Please design the upper bearing of a small servo's output shaft. The shaft is phosphated steel, 4.4 mm across, and needs about 0.07 mm of running play once everything is fitted.

The bearing goes from below into a seat in the glass-filled nylon cover: 7.0 mm across and 1.25 mm deep, measured up from the cover's ceiling. At the seat's top a lip narrows the opening to 5.8 mm. A 5.4 mm collar on the shaft runs 0.1 mm below the ceiling.

At stall the steering link and the gear teeth can together press about 36 N sideways on it. The shaft swings to and fro at up to 85 rpm, greased, in dry dust. The bearing must not turn or rattle in its seat. Volume: 100,000 a year.

Slow, greased swinging suits plain acetal: 36 N on 4.4 x 1.13 mm of bore is about 7 MPa, at 0.02 m/s. At this size and volume it is moulded.

Fourteen ribs, 7.1 mm over their crests, grip the 7.0 mm seat and stop the bush turning. Their valleys are at 6.8 mm. The ribs end 0.2 mm below the top, so a plain 6.7 mm ring enters the seat first. The bush fills the seat's 1.25 mm depth, and the lip and the shaft's collar shut it in.

Such short ribs hardly crush, so the press closes the bore instead, by an estimated 0.07 mm. I therefore mould it at 4.54 mm, to finish near 4.47 mm; that needs a test. Two opposite flats, 6 mm apart, stand 0.5 mm clear of the seat. One leaves room for the gate mark, the other keeps the press even.

The part in CadQuery (millimetres):

```python
"""Output bush. Its crush ribs grip the cover's seat; the seat's lip and the shaft's collar shut it in."""

from math import cos, radians, sin
import cadquery as cq

ROOF = 0.85
FIT = 0.1
GAP = FIT / 2  # on one side of a fit, and under a thrust face
JOURNAL_PLAY = 0.07
CRUSH = 0.1
FINE_LEAD_IN = 0.12  # on pins and thin walls
EDGE_R = 0.2
GATE_ROOM = 0.5  # for what a gate leaves standing
TOWER_Z = 30.2
COLLAR_Z = 31
COLLAR_LIP = 0.4
JOURNAL_D = 4.4
BUSH_SEAT_D = 7
BUSH_RIBS = 20
BUSH_FLATS = BUSH_SEAT_D - 2 * GATE_ROOM
BUSH_CLOSURE = 0.07  # how far the bush's bore closes as it is pressed in
CEILING_Z = TOWER_Z - ROOF
BUSH_H = COLLAR_Z - COLLAR_LIP - CEILING_Z
UP = (True, True, False)


def polar(radius, angle):
    return radius * cos(radians(angle)), radius * sin(radians(angle))


def serrated(crest_d, root_d, teeth):
    corners = ((root_d, -0.4), (crest_d, -0.12), (crest_d, 0.12), (root_d, 0.4))
    points = [polar(d / 2, (k + share) * 360 / teeth) for k in range(teeth) for d, share in corners]
    return cq.Workplane("XY").polyline(points).close()


root_d = BUSH_SEAT_D - 2 * CRUSH
bore = JOURNAL_D + JOURNAL_PLAY + BUSH_CLOSURE  # as moulded; the press closes it to its running play
bush = (
    serrated(BUSH_SEAT_D + CRUSH, root_d, BUSH_RIBS)
    .extrude(BUSH_H - EDGE_R)
    .union(cq.Workplane("XY").circle(root_d / 2 - GAP).extrude(BUSH_H))
    # One flat keeps the gate off the seat; the one opposite keeps the press even
    .intersect(cq.Workplane("XY").box(2 * BUSH_SEAT_D, BUSH_FLATS, BUSH_H, centered=UP))
    .cut(cq.Workplane("XY").circle(bore / 2).extrude(BUSH_H))
    .faces("<Z")
    .edges("%CIRCLE")
    .chamfer(FINE_LEAD_IN)
)

result = bush
```
